Two floor sensors of a strip-following robot hang below its chassis plate, each on one of these brackets, and the same part must suit both. Taking the plate's underside and the sensor's screw line as zero, the plate offers M4 threads 32 mm ahead and 22 mm to each side. The sensor's top must be 90 mm below the plate, and its two M4 clearance holes are also 22 mm to each side; one sensor is 160 mm wide, 24 mm long and 130 g, with a socket 7 mm high on its top, 36 to 48 mm to the right, that the bracket must clear, the other 80 by 44 mm and 80 g, both 20 mm high and screwed from below. The front bracket also grips two 10.5 mm bundles of drive leads on their way up, 38 mm to each side and 30 mm under the plate. Knocks reach 10 g; 1,000 a year, for dry rooms.

A Z suits two screw lines that are offset and 90 mm apart in height. The upper flange runs forward to the plate's threads and the lower one back over the sensor, so a driver reaches the upper screws straight from below before the sensor goes on.

I cut it from 3 mm aluminium 5052, 70 mm wide, bend it twice and tumble it. Both flanges reach 25 mm from the middle of the web. The upper has 4.5 mm holes. The lower has 5.4 mm holes for M4 press nuts, so the sensor's screws need only one tool, from below.

Two more 5.4 mm holes in the web, 26.75 mm to each side and 30 mm below the plate, take press nuts for cable clips. Only the front bracket uses them, but one pattern avoids a second part.

A 10 g knock on the heavier sensor is 13 N, about 100 mm below the plate: 1,300 / 105 mm³ = 12 MPa at the upper bend.

CAD program (OpenSCAD, mm):

```openscad
// Sensor hanger. The origin is on the floor under the middle of the web: the plate's underside is at z = 140, the sensor's screw line at y = 14, and the front is toward -y.

$fn = 96;
eps = 0.01;

CLEAR_M4 = 4.5;  // ISO 273 clearance hole
BRACKET_T = 3;
PLATE_Z = 140;
SIDES = [1, -1];  // the robot's left and right
HANGER_WIDTH = 70;
HANGER_FLANGE = 25;
HANGER_Z = 50;
HANGER_SCREW_X = 22;
HANGER_SCREW_Y = -18;
SENSOR_Y = 14;
LARGE_CLIP = 10.5;
CLIP_REACH = 6;
CLINCH_M4 = 5.4;  // shank

CLIP_X = 38;  // middle of the clip's ring
CLIP_Z = 110;
clip_hole_x = CLIP_X - CLIP_REACH - LARGE_CLIP / 2;

low = HANGER_Z + BRACKET_T / 2;
high = PLATE_Z - BRACKET_T / 2;

function arc(centre, r, from, to, n = $fn / 4) =
    [for (i = [0:n]) let (a = from + (to - from) * i / n) centre + r * [cos(a), sin(a)]];

// The section of the sheet in y and z, bent to an inside radius of its thickness.
module bent_section(t) {
    top_bend = [-1.5 * t, high - 1.5 * t];
    bottom_bend = [1.5 * t, low + 1.5 * t];
    polygon(concat(
        [[-HANGER_FLANGE, high + t / 2]],
        arc(top_bend, 2 * t, 90, 0),
        arc(bottom_bend, t, 180, 270),
        [[HANGER_FLANGE, low + t / 2], [HANGER_FLANGE, low - t / 2]],
        arc(bottom_bend, 2 * t, 270, 180),
        arc(top_bend, t, 0, 90),
        [[-HANGER_FLANGE, high - t / 2]]
    ));
}

module hole(d) {
    cylinder(d = d, h = BRACKET_T + 2 * eps, center = true);
}

difference() {
    rotate([90, 0, 90])
        linear_extrude(HANGER_WIDTH, center = true)
            bent_section(BRACKET_T);

    for (side = SIDES) {
        translate([side * HANGER_SCREW_X, HANGER_SCREW_Y, high])
            hole(CLEAR_M4);
        translate([side * HANGER_SCREW_X, SENSOR_Y, low])
            hole(CLINCH_M4);
        translate([side * clip_hole_x, 0, CLIP_Z])
            rotate([90, 0, 0])
                hole(CLINCH_M4);
    }
}
```
